This piece joins a robot sander to the robot, and 200 are needed a year. Heights count from its seat on a 6 mm plate with a 20 mm bore; under the plate lies an aluminium ring, 117 mm across, with a 20 mm recess 4 mm deep, four M6 threads on a 35 mm circle and a 5 mm dowel on that circle, midway between two threads. The robot's face follows ISO 9409-1-80-6-M8 (50 mm recess, six M8 on an 80 mm circle, 8 mm pin on the same circle midway between two bolts) and must be at least 25 mm up, since a 22 mm high cover stands 53 mm from the axis. Sanding and the tool's weight bend the joint with up to 60 N m, and fitters tighten the M8 bolts from below with a spanner.

The joint needs two accurate faces on one axis, so I turn it from 6061 in two chuckings and mill the slots afterwards. A 20 mm pilot, 9 mm long, passes the plate and enters the ring by 3 mm, so one fit lines up all three.

The bolt flange is 100 mm across, 3 mm clear of the cover, and 12 mm thick. Its underside is 17 mm above the plate, or 23 mm above the ring. An M8 x 20 bolt with its head is longer than that and could not enter a closed hole from below. The six 9 mm holes are therefore slots, open at the rim. The neck is 62 mm across and leaves 9 mm to each bolt's axis for small flanged heads.

Four M6 screws sink into the robot's side. Even if one screw took all 60 N m about the neck's far edge, 48.5 mm away, it would carry 1.2 kN. Edges of slots and counterbores are broken for the fitter's hands.

CAD program (CadQuery, mm):

```python
"""Robot flange. Six M8 x 20 flange bolts with small heads (ISO 4162) are laid into its slots, two of them with the belt cover off.

A 10 mm ring spanner then reaches all six with the cover on. The edges of slots and counterbores are broken."""

import math
import cadquery as cq

ARM_ANGLE = 61
UNIT_ANGLE = 31  # ARM_ANGLE less this sets the first slot 30 degrees from the pin hole
LEAD = 0.5  # lead-in chamfer
PILOT_PLAY = 0.04  # comes off each pilot's diameter
CLEAR = {3: 3.4, 4: 4.5, 5: 5.5, 6: 6.6}
COUNTERBORE = {3: 6, 5: 10, 6: 11}
NECK_D = 62
FLANGE_D, FLANGE_T, NECK_H = 100, 12, 17
FLANGE_PCD, FLANGE_SLOT, FLANGE_SLOT_R, FLANGE_PIN, SPIGOT_D, SPIGOT_H = 80, 9, 2, 8, 50, 3.5
BOSS_D, BOSS_H = 16, 2
FLANGE_PILOT_D, FLANGE_PILOT_H, NECK_PCD, NECK_GRIP = 20, 9, 35, 19.5
NECK_DOWEL, NECK_DOWEL_ANGLE, NECK_DOWEL_DEPTH = 5, -45, 7
FLANGE_H = NECK_H + FLANGE_T + SPIGOT_H


def polar(r, angle):
    return r * math.cos(math.radians(angle)), r * math.sin(math.radians(angle))


def broken(corners):
    """The points of a half section (r, z); a third number is that corner's chamfer."""
    points = []
    for before, here, after in zip(corners[-1:] + corners, corners, corners[1:] + corners[:1]):
        for other in (before, after) if len(here) > 2 else ():
            share = here[2] / math.dist(here[:2], other[:2])
            points.append((here[0] + (other[0] - here[0]) * share, here[1] + (other[1] - here[1]) * share))
        if len(here) == 2:
            points.append(here)
    return points


def top(z):
    return cq.Workplane("XY", origin=(0, 0, z))


NECK_PIN = polar(NECK_PCD / 2, NECK_DOWEL_ANGLE)
FLANGE_SECTION = [
    (0, -FLANGE_PILOT_H), ((FLANGE_PILOT_D - PILOT_PLAY) / 2, -FLANGE_PILOT_H, LEAD), ((FLANGE_PILOT_D - PILOT_PLAY) / 2, 0), (NECK_D / 2, 0, 0.3), (NECK_D / 2, NECK_H),
    (FLANGE_D / 2, NECK_H, 1), (FLANGE_D / 2, NECK_H + FLANGE_T, 1), ((SPIGOT_D - PILOT_PLAY) / 2, NECK_H + FLANGE_T), ((SPIGOT_D - PILOT_PLAY) / 2, FLANGE_H, LEAD),
    (BOSS_D / 2, FLANGE_H), (BOSS_D / 2, FLANGE_H + BOSS_H, LEAD), (0, FLANGE_H + BOSS_H),
]

# the slots run from the bolt circle out past the rim
slots = (
    cq.Workplane("XY")
    .polarArray(FLANGE_PCD / 2 + FLANGE_D / 4, ARM_ANGLE - UNIT_ANGLE, 360, 6)
    .slot2D(FLANGE_D / 2 + FLANGE_SLOT, FLANGE_SLOT)
    .extrude(2 * FLANGE_H, both=True)
)
flange_outline = (
    cq.Workplane("XY")
    .circle(FLANGE_D / 2)
    .extrude(2 * FLANGE_H, both=True)
    .cut(slots)
    .edges("|Z")
    .filter(lambda e: math.hypot(e.Center().x, e.Center().y) > FLANGE_D / 2 - 0.1 and abs(e.Center().y) > 0.1)
    .fillet(FLANGE_SLOT_R)
)

flange = (
    cq.Workplane("XZ")
    .polyline(broken(FLANGE_SECTION))
    .close()
    .revolve(360, (0, 0, 0), (0, 1, 0))
    .intersect(flange_outline)
)
flange = (
    flange.copyWorkplane(top(NECK_H + FLANGE_T))
    .pushPoints([(FLANGE_PCD / 2, 0)])
    .hole(FLANGE_PIN, FLANGE_T)
)
flange = (
    flange.copyWorkplane(top(FLANGE_H))
    .polarArray(NECK_PCD / 2, 0, 360, 4)
    .cboreHole(CLEAR[6], COUNTERBORE[6], FLANGE_H - NECK_GRIP, FLANGE_H)
)
flange = (
    flange.copyWorkplane(top(0))
    .pushPoints([NECK_PIN])
    .circle(NECK_DOWEL / 2)
    .cutBlind(NECK_DOWEL_DEPTH + 1)
)

result = flange
```
